We need one blade of a two-blade, wide-band antenna for a drone's control link. Two of the same blade point up and down from a common feed point, which is the datum. They must not touch, and a thin feed wire meets each one 3 mm from that point.

A printed head grips each blade up to 12 mm from the datum. It has a slot for a 1 mm sheet and a 2.2 mm screw that crosses the blade's centreline at 7.5 mm. The mast, a 10 mm metal tube, stands parallel to the centreline, 37 mm to one side, so its surface is 32 mm from the centreline and must not be touched. Length is free up to 60 mm. Wind puts less than half a newton on a blade, and it gets rained on. Yearly number: 600.

A wide band calls for a conductor that widens from its feed. Circuit laminate gives a stiff sheet with the copper already on it, and a board maker cuts, etches and masks it in one order. I use FR4, 1 mm thick to fit the slot, with the copper under a black mask. The solid doesn't show it, but the board maker's artwork must leave a round pad of 2 mm free of mask, on the centreline 3 mm from the feed point, or the feed wire can't be soldered on.

The blade starts 1 mm from the feed point, so the pair stays 2 mm apart. Its outline widens from 5 mm there to 54 mm at a height of 50 mm. With all corners rounded to 1.5 mm it is 52 mm wide at most, which leaves 6 mm to the mast's surface. Metal that close may shift the tuning, so the pair has to be measured on its mast.

A 2.4 mm hole at 7.5 mm lets the head's screw pass and keeps the blade from being pulled out.

The part in CadQuery (millimetres):

```python
"""Bow-tie blade. Circuit laminate; the copper under its black mask is the antenna."""

import cadquery as cq

M2_CLEAR = 2.4
BOW_TIP = (27, 50)
BOW_ROOT = (2.5, 1)
BOW_T = 1
BOW_SCREW = 7.5
BOW_R = 1.5


def symmetric(half):
    """A whole outline from its right half."""
    return half + [(-x, y) for x, y in reversed(half)]


BOW_OUTLINE = symmetric([BOW_ROOT, BOW_TIP])

blade = (
    cq.Workplane("XY")
    .polyline(BOW_OUTLINE)
    .close()
    .extrude(BOW_T)
    .edges("|Z")
    .fillet(BOW_R)
    .faces(">Z")
    .workplane(origin=(0, BOW_SCREW, 0))
    .hole(M2_CLEAR)
)

result = blade
```
